- Job: holds a compressed coil spring on the end of a hinge journal in a folding drone arm.
- Datum: the journal's end face, z = 0, z pointing away from the journal.
- Journal: 5.4 mm across its two wings, with a 1.35 mm blind hole 4.7 mm deep in its axis.
- Spring: 7.2 mm outside, 6.0 mm inside. Its far end rests at z -2.0 and its fitted length must be 3.6 mm.
- A cam sleeve, 5.6 mm across, slides on the journal inside the spring and rises to z -0.25.
- Ceiling above: z 2.7.
- Load: 10 N steady, 11 N as the cam rides over its lobes. Spring, cam and journal turn together.
- Indoors and outdoors, 0 to 40 °C, near grease.
- 120,000 a year.

The spring's fitted length puts its seat 1.6 mm above the journal's end, and the ceiling leaves 1.1 mm beyond that. A flanged plug fits: a 5.6 mm body centres the spring with 0.2 mm of clearance all round, and a 7.6 mm rim, 0.8 mm thick, covers the whole coil. At 11 N the rim's root shears at 11 / (π x 5.6 x 0.8) = 0.8 MPa, so it can be this thin.

One 1.7 x 5 mm thread-forming screw holds the cap. Its head sinks into a 3.6 mm recess and ends below the rim's top, at z 2.3, clear of the ceiling. A 0.9 mm floor remains under the head. The lower edge has a 0.3 mm chamfer so that the cap finds its way into the coil.

It is injection moulded in acetal, which grease does not harm. The mould parts at the spring's seat.

The model, in OpenSCAD:

```openscad
// Spring cap.

$fn = 96;

DRAFT = 0.7;
LEAD_IN = 0.3;
LARGE_CLEAR = 1.9;
HINGE_FLOOR = 14;
JOURNAL_TOP = 17.1;
CAM_T = 0.8;
CAM_GAP = 0.3;
SPRING_FITTED = 3.6;
CAP_D = 5.6;
CAP_RIM = 7.6;
CAP_FLOOR = 0.9;
CAP_FLANGE = 0.8;
CAP_BORE = 3.6;
CAM_Z = HINGE_FLOOR + CAM_GAP;
SPRING_Z = CAM_Z + CAM_T;

seat = SPRING_Z + SPRING_FITTED - JOURNAL_TOP;
top = seat + CAP_FLANGE;

// Radius of a drafted wall at a distance from its wide end.
function drafted(d, distance) = d / 2 - distance * tan(DRAFT);

module cap() {
    rotate_extrude()
        polygon([
            // through hole and lead-in
            [LARGE_CLEAR / 2, 0],
            [drafted(CAP_D, seat) - LEAD_IN, 0],
            [drafted(CAP_D, seat - LEAD_IN), LEAD_IN],
            // flange
            [CAP_D / 2, seat],
            [CAP_RIM / 2, seat],
            [CAP_RIM / 2, top],
            // bore
            [CAP_BORE / 2, top],
            [drafted(CAP_BORE, top - CAP_FLOOR), CAP_FLOOR],
            [LARGE_CLEAR / 2, CAP_FLOOR]
        ]);
}

cap();
```
